- Senses overload in one pole of a 160 A breaker by bending as it warms, and pushes a trip shaft.
- Datum: top face of the flat brass heater that it stands on and takes its warmth from. The heater is 16 wide.
- Push point: 38.5 mm above the heater and 4.2 mm to one side of its middle, through an M2 set screw that calibrates the pole.
- Motion at the screw: 0.5 mm of free gap, then 1.1 mm against a force that reaches 5 N.
- Mean temperature rise of the strip, estimated: 58 K at 1.05 times rated current, where it must not trip; 88 K at 1.3 times, where it must.
- Three a breaker: 150,000 a year.

The strip must stay short of the trip point at 58 K and pass it at 88 K. A clad strip of high deflection, 20.8 × 10⁻⁶ per K, moves 20.8 × 10⁻⁶ × 38.5² / 1 = 0.031 mm per K when 1 mm thick. That gives 1.8 mm and 2.7 mm.

The screw needs 1.6 mm of travel. Pushing with 5 N bends a strip 15 mm wide back by about 0.55 mm. The trip point is therefore near 2.2 mm, in the middle of the window. A thinner strip would move further but give way more, since stiffness falls with the cube of thickness.

It is stamped as an L, with the side that expands more on the outside, away from the collar and the trip shaft. Turned over, the strip would bend away from the shaft and never trip the breaker. The solid doesn't show the two layers, so a note in the program names that side, and the drawing must carry the same note before the part is made. The 6 mm foot gives the braze its area and takes up the heater's warmth.

One millimetre holds too little M2 thread, so a collar is drawn from the strip and tapped, 1.8 mm long in all.

CAD program (build123d, mm):

```python
"""Bimetal."""

from build123d import *

PAD = 7.5
BAR_T = 2.5
MAGNET_T = 2.5
HEATER_Z = PAD + MAGNET_T + BAR_T
BIMETAL_T = 1
BIMETAL_W = 15
ADJUSTER = (4.2, 51)
BIMETAL_THREAD = 1.8
CUT = Mode.SUBTRACT


def disc(x, y, d):
    return Face(Wire.make_circle(d / 2)).moved(Pos(x, y))


def straight(faces, a, b, mode=Mode.ADD, plane=Plane.XY):
    """Extrudes faces of a plane from a to b along its normal."""
    return extrude([plane.offset(a).location * face for face in faces], amount=b - a, dir=plane.z_dir, mode=mode)


def bent(points, t, r):
    """The section of sheet that is bent along a centre line."""
    with BuildSketch() as section:
        with BuildLine():
            FilletPolyline(*points, radius=r + t / 2)
        trace(line_width=t)
    return section.faces()


t = BIMETAL_T / 2
# Clad strip: the side that expands more is the outside of the L, at y = 0 on the leg and z = 0 under the foot
with BuildPart() as bimetal:
    with BuildSketch(Plane.YZ):
        add(bent([(t, ADJUSTER[1] + 3.5 - HEATER_Z), (t, t), (6, t)], BIMETAL_T, BIMETAL_T))
    extrude(amount=BIMETAL_W / 2, both=True)
    for d, start, mode in ((2 + BIMETAL_T, t, Mode.ADD), (2, 0, CUT)):  # a drawn collar, tapped
        straight([disc(ADJUSTER[0], ADJUSTER[1] - HEATER_Z, d)], -BIMETAL_THREAD, -start, mode, Plane.XZ)

result = bimetal.part
```
